Closing a mini centrifuge from below, this part also carries the lid's release and safety levers. Heights are from the bench, distances from the spin axis. The body's skirt ends at 5 mm; its four screw bosses end at 40 mm, 55 mm out diagonally. A board with mains on it lies at 11 mm, on holes 102 x 48 mm apart centred 3.5 mm behind the axis. In front, a 5 mm wide slider moves 3 mm rearward at a height of 17.2 mm; its spring ends 27.5 mm ahead, where a thumb can drive it home with 80 N. Two levers, 9.6 mm wide and 18.4 mm either side, turn 9.5° on one 2.5 mm pin, 55 mm long, 48 mm ahead and 32.5 mm up. A 2.7 mm knurl on the 4 mm under its head grips the bore. Each has a 12.5 mm spring standing on a seat 53.5 mm ahead, 18.9 mm up, and a microswitch 44.4 to 34.2 mm ahead, centred 23.7 mm up. Liquid drips into this front area. We need 20,000 a year.

So many seats at fixed places call for one moulding, in flame-retardant ABS because of the mains. The floor is 2 mm thick with an upstanding rim that centres it in the skirt.

A bulkhead up to 38 mm parts the wet front bay from the board, and slots in the bay's floor drain it. The same bulkhead seats the slider's spring and stops the slider. It is under 2 mm thick, so the slider's two guide cheeks run into it and back it up on both sides of the 80 N push.

Each lever stands between two 1.5 mm cheeks with 0.3 mm of play per side, and has a rib as a stop at each end of its swing. The pin's bore runs across everything and is formed by two side pins in the mould. The four screw towers are hollow, with walls of about 1.6 mm, to avoid sink marks and let the screws in from below.

The model, in build123d:

```python
"""Base. Closes the skirt from below, and carries latch, levers, lid switches and board"""

from math import cos, radians, sin, tan
from build123d import *

WALL, RIB, PLAY = 2.2, 1.3, 0.3
PILOT, SMALL_PILOT = 2.3, 1.8  # for tapping screws 2.9 and 2.2
SKIRT_Z = 5
DECK_Z = 52.5
SKIRT = [(80, SKIRT_Z), (76.9, 20), (70.3, 44)]  # an arc, (r, z)
FLANK_X, FLANK_R, FLANK_LEAN = 75, 110, 7.5
BACK_Y = 65
BACK_LEAN = 2
CHANNEL_UNDER_Z = 23.2
PEG_X, PEG_Z, PEG_R = 18.4, 32.5, 4.2
TOWER_R, TOWER_Z = 55, 40
HINGE_Z = 36.5
PIN_L = 55
PIN_HOLE = 2.6
KNURL_L = 4
LATCH_W = 5
LATCH_Z = 14.4
CHEEK = 1.5
NOSE_Y = -71.5
STEM_Y = -59
TAIL_Y = -40
SEAT_Y = -27.5
SPRING_L = SEAT_Y - TAIL_Y
PIVOT_Y = -48
PEG_BACK = 8.5
PEG_UNDER = 2.5
LEVER_SWING = 9.5
BARREL_L = 9.6
WEB_T = 2.2
ARM_Y = 0.8
ARM_L = 10
SWITCH_H = 6.4
SWITCH_PITCH = 9.5
PLUNGER_X = 2.4
PLUNGER_OUT = 1.7
SWITCH_Y, SWITCH_Z = PIVOT_Y + ARM_Y + WEB_T / 2 + PLUNGER_OUT, PEG_Z - 8.8  # the shut lid presses each plunger 1.3 of its 1.5
LEVER_SPRING_Y, LEVER_SPRING_Z = PIVOT_Y - 5.5, PEG_Z - WEB_T / 2 - SPRING_L
SWITCH_HOLES = [(side * SWITCH_PITCH / 2, 7.3) for side in (-1, 1)]
BASE_Z, BASE_T, BULKHEAD_Y, BULKHEAD_Z, NOTCH_X, NOTCH_Z = 3, 2, SEAT_Y + 0.8, 38, 50, 34
BOARD_Y = 3.5
BOARD_Z = 11
BOARD_HOLES = [(x, y) for x in (-51, 51) for y in (-24, 24)]
SIDES = (-1, 1)


def ring(radius, count, start):
    return [(radius * cos(radians(start + 360 * k / count)), radius * sin(radians(start + 360 * k / count))) for k in range(count)]


TOWERS = ring(TOWER_R, 4, 45)
LEVERS = [Pos(side * PEG_X, PIVOT_Y, PEG_Z) for side in SIDES]
LEVER_SPRINGS = [Pos(side * PEG_X, LEVER_SPRING_Y, LEVER_SPRING_Z) for side in SIDES]
SWITCHES = [Pos(side * (PEG_X - PLUNGER_X), SWITCH_Y, SWITCH_Z) * Rot(0, 90 - 90 * side, 0) for side in SIDES]
SWITCH_POSTS = [(place.position.X + x, SWITCH_Y + y) for place in SWITCHES for x, y in SWITCH_HOLES]
BOARD_POSTS = [(x, y + BOARD_Y) for x, y in BOARD_HOLES]


def back_y(z, y=BACK_Y):
    return y + (HINGE_Z - z) * tan(radians(BACK_LEAN))


def outline(points):
    """A face through corners (u, v); a third number rounds that corner."""
    with BuildSketch() as face:
        Polygon(*[p[:2] for p in points], align=None)
        for u, v, radius in (p for p in points if len(p) == 3):
            fillet(face.vertices().sort_by_distance((u, v, 0))[0], radius)
    return face.sketch


def turned(points):
    """An outline (r, z) revolved about z."""
    with BuildPart() as body:
        with BuildSketch(Plane.XZ):
            add(outline(points))
        revolve(axis=Axis.Z)
    return body.part


def across(points, width=240):
    """An outline (y, z) extruded to both sides along x."""
    with BuildPart() as body:
        with BuildSketch(Plane.YZ):
            add(outline(points))
        extrude(amount=width / 2, both=True)
    return body.part


def behind(y):
    return across([(back_y(0, y), 0), (120, 0), (120, 120), (back_y(120, y), 120)])


def arch(radius, top, bottom):
    """A round-topped opening whose sides have draft."""
    with BuildSketch() as face:
        with BuildLine():
            crown = CenterArc((0, top - radius), radius, 2, 176)
            foot = radius + (top - radius - bottom) * tan(radians(2))
            Polyline(crown @ 0, (foot, bottom), (-foot, bottom), crown @ 1)
        make_face()
    return face.sketch


def skirt(inset=0):
    """The round skirt with its flattened flanks and back."""
    with BuildPart() as body:
        with BuildSketch(Plane.YZ):
            with BuildLine():
                side = ThreePointArc(*[(r - inset, z) for r, z in SKIRT])
                Polyline(side @ 0, (0, SKIRT_Z), (0, SKIRT[-1][1]), side @ 1)
            make_face()
        revolve(axis=Axis.Z)
        with BuildSketch(Plane.XY.offset(SKIRT_Z)):
            with BuildLine():
                right = CenterArc((FLANK_X - FLANK_R, 0), FLANK_R - inset, -60, 60)
                CenterArc((0, 0), FLANK_X - inset, 0, 180)
                left = CenterArc((FLANK_R - FLANK_X, 0), FLANK_R - inset, 180, 60)
                Line(left @ 1, right @ 0)
            make_face()
        extrude(amount=DECK_Z, taper=FLANK_LEAN, mode=Mode.INTERSECT)
        add(behind(BACK_Y - inset), mode=Mode.SUBTRACT)
    return body.part


def spigot(length=3):
    """Centres a return spring"""
    return turned([(0, -1), (1.8, -1), (1.8, length - 1.5), (1.3, length), (0, length)])


def pivot_bore():
    return Solid.make_cylinder(PIN_HOLE / 2, PIN_L + 2, Plane((-PIN_L / 2 - 1, PIVOT_Y, PEG_Z), z_dir=(1, 0, 0)))


floor = Plane.XY.offset(BASE_Z + BASE_T)
with BuildPart() as base:
    extrude(skirt(WALL + PLAY).faces().sort_by(Axis.Z)[0], BASE_T)
    # stiffening rim, which centres the base in the skirt
    with BuildPart():
        add(skirt(WALL + PLAY))
        split(bisect_by=floor.offset(3), keep=Keep.BOTTOM)
        extrude(skirt(WALL + PLAY + 1.8).faces().sort_by(Axis.Z)[0], -3, taper=-2, mode=Mode.SUBTRACT)
    # hollow towers that meet the housing's bosses
    with BuildSketch(floor):
        with Locations(*TOWERS):
            Circle(5.5)
    extrude(amount=TOWER_Z - floor.origin.Z, taper=1)
    with BuildSketch(Plane.XY.offset(BASE_Z)):
        with Locations(*TOWERS):
            Circle(3.9)
    extrude(amount=TOWER_Z - BASE_T - BASE_Z, taper=1, mode=Mode.SUBTRACT)
    with Locations(*[(x, y, TOWER_Z) for x, y in TOWERS]):
        Hole(1.65, BASE_T)
    # posts for the board
    with BuildSketch(floor):
        with Locations(*BOARD_POSTS):
            Circle(3.1)
    extrude(amount=BOARD_Z - floor.origin.Z, taper=1)
    with BuildSketch(Plane.XY.offset(BOARD_Z)):
        with Locations(*BOARD_POSTS):
            Circle(PILOT / 2)
    extrude(amount=-7, taper=0.5, mode=Mode.SUBTRACT)
    # posts for the lid switches
    seat = Plane.XY.offset(SWITCH_Z - SWITCH_H / 2)
    for d, depth, taper, mode in ((4.6, seat.origin.Z - floor.origin.Z, -0.5, Mode.ADD), (SMALL_PILOT, 9, 0.5, Mode.SUBTRACT)):
        with BuildSketch(seat):
            with Locations(*SWITCH_POSTS):
                Circle(d / 2)
        extrude(amount=-depth, taper=taper, mode=mode)
    # ribs (x, width, y from, y to, top): the latch's rail and cheeks
    ribs = [(0, RIB, NOSE_Y + 3, BULKHEAD_Y, LATCH_Z - 0.1)]
    ribs += [(side * ((LATCH_W + CHEEK) / 2 + PLAY), CHEEK, STEM_Y, BULKHEAD_Y, CHANNEL_UNDER_Z - 0.5) for side in SIDES]
    # each lever's two cheeks, its spring's seat, and its stops at rest and pressed
    for lever in LEVERS:
        x, rest, stop = lever.position.X, PIVOT_Y + ARM_Y - WEB_T / 2 + 0.08, (lever * Rot(LEVER_SWING, 0, 0) * Pos(0, -PEG_BACK - 2.5, -PEG_UNDER)).position
        ribs += [(x + side * ((BARREL_L + CHEEK) / 2 + PLAY), CHEEK, PIVOT_Y - 5, PIVOT_Y + 3, PEG_Z + 3.2) for side in SIDES]
        ribs += [(x, 6, LEVER_SPRING_Y - 0.5, LEVER_SPRING_Y + 0.5, LEVER_SPRING_Z), (x, 1, stop.Y + 0.5, rest - 0.5, LEVER_SPRING_Z)]
        ribs += [(x, BARREL_L + 2, rest - RIB, rest, PEG_Z - ARM_L + 2), (x, 2 * PEG_R + 1, stop.Y, stop.Y + RIB, stop.Z)]
    for x, width, y0, y1, top in ribs:
        with BuildSketch(Plane.XY.offset(top)):
            with Locations((x, (y0 + y1) / 2)):
                Rectangle(width, y1 - y0)
        extrude(amount=floor.origin.Z - top, taper=-0.5)
    with Locations(*LEVER_SPRINGS):
        add(spigot())
    with BuildSketch(*LEVER_SPRINGS):
        Circle(1.8)
    extrude(amount=floor.origin.Z - LEVER_SPRING_Z, taper=-0.5)
    # bosses and bore for the levers' pin
    with Locations(*[(side * (PIN_L - KNURL_L + 1) / 2, PIVOT_Y, PEG_Z) for side in SIDES]):
        Cylinder(2.8, KNURL_L - 1, rotation=(0, 90, 0))
    add(pivot_bore(), mode=Mode.SUBTRACT)
    # a bulkhead parts the drained front bay from the board; it seats the latch's spring, and its notch grips the switches' wires
    with BuildPart():
        add(across([(BULKHEAD_Y - 0.9, floor.origin.Z), (BULKHEAD_Y + 0.9, floor.origin.Z), (BULKHEAD_Y + 0.6, BULKHEAD_Z), (BULKHEAD_Y - 0.6, BULKHEAD_Z)]))
        add(skirt(WALL + PLAY + 0.1), mode=Mode.INTERSECT)
        with BuildSketch(Plane.XZ):
            with Locations(Location((NOTCH_X, NOTCH_Z), 180)):
                add(arch(1.4, 1.4, -10))
        extrude(amount=40, mode=Mode.SUBTRACT)
    # vents, and the bay's drains, two of which let the mould reach under the bosses
    with BuildSketch(floor):
        with GridLocations(124, 5, 2, 9):
            SlotOverall(9, 2)
        with Locations(*[(side * x, y) for side in SIDES for x, y in ((7, -65), (19, -63), (7, -70), (19, -68), (12, -31), (54, -31))]):
            SlotOverall(10, 3)
        with Locations(*[(side * (PIN_L / 2 + 0.5), PIVOT_Y) for side in SIDES]):
            Rectangle(6, 6)
    extrude(amount=-BASE_T, mode=Mode.SUBTRACT)

result = base.part
```
